A flat steel tongue carries a small scanner at the tip of each hollow, welded truck leg. I need the piece that fills the gap between the tongue's edge and the leg's side wall.

Take the rear screw as datum. Two M5 screws, at 0 and 105 mm toward the tip, pass through the wall and into threads at mid-height of the tongue's 10 mm edge. The gap is 2 mm as drawn, but after welding it can be anything from 1 to 3. The tongue begins at -25 and the leg ends at +130. The leg's top plate is 11 mm above the screw line, and at the tip the wall's lower edge is 11 mm below it.

The piece is only clamped; tongue and scanner weigh about 3 kg. Indoor use, wet cleaning now and then. There are 480 such gaps a year.

The gap isn't known until the leg is welded, so one fixed thickness can't work. I make a flat shim in thicknesses from 1 to 3 mm, drawn here at 2, and the fitter picks the one that fills the gap. Then the screws clamp solid metal and don't pull the leg's wall inward.

It is laser cut from DC01 sheet, which is sold in these thicknesses, and zinc plated against the cleaning water. One outline serves every thickness and all four places.

The shim is 145 long, 20 beyond each screw, so it stays between the tongue's rear end and the leg's tip. At 14 high it covers the 10 mm edge with 2 to spare above and below, and stays 4 under the top plate. The holes are 6.6 for M5 screws, so the shim never decides where the tongue sits. Corners are rounded to 3 mm.

The model, in CadQuery:

```python
"""Tongue shim."""

import cadquery as cq

TONGUE_SCREWS_X = (925, 1030)
TONGUE_SHIM_T, TONGUE_SHIM_H = 2, 14
CLEARANCE = {3: 3.4, 4: 4.5, 5: 5.5, 6: 6.6, 8: 9, 10: 11, 12: 13.5, 16: 17.5}


def make_tongue_shim():
    """Cut in thicknesses of 1 to 3; the one that fills the gap beside the tongue is picked at assembly.
    x is measured along the truck, so the rear screw, the brief's datum, lies at x = 925; y = 0 is the screw line"""
    first, last = TONGUE_SCREWS_X
    return (
        cq.Workplane("XY")
        .center((first + last) / 2, 0)
        .rect(last - first + 40, TONGUE_SHIM_H)
        .extrude(TONGUE_SHIM_T)
        .edges("|Z")
        .fillet(3)
        .cut(
            cq.Workplane("XY")
            .pushPoints([(x, 0) for x in TONGUE_SCREWS_X])
            .circle(CLEARANCE[6] / 2)
            .extrude(TONGUE_SHIM_T)
        )
    )


result = make_tongue_shim()
```
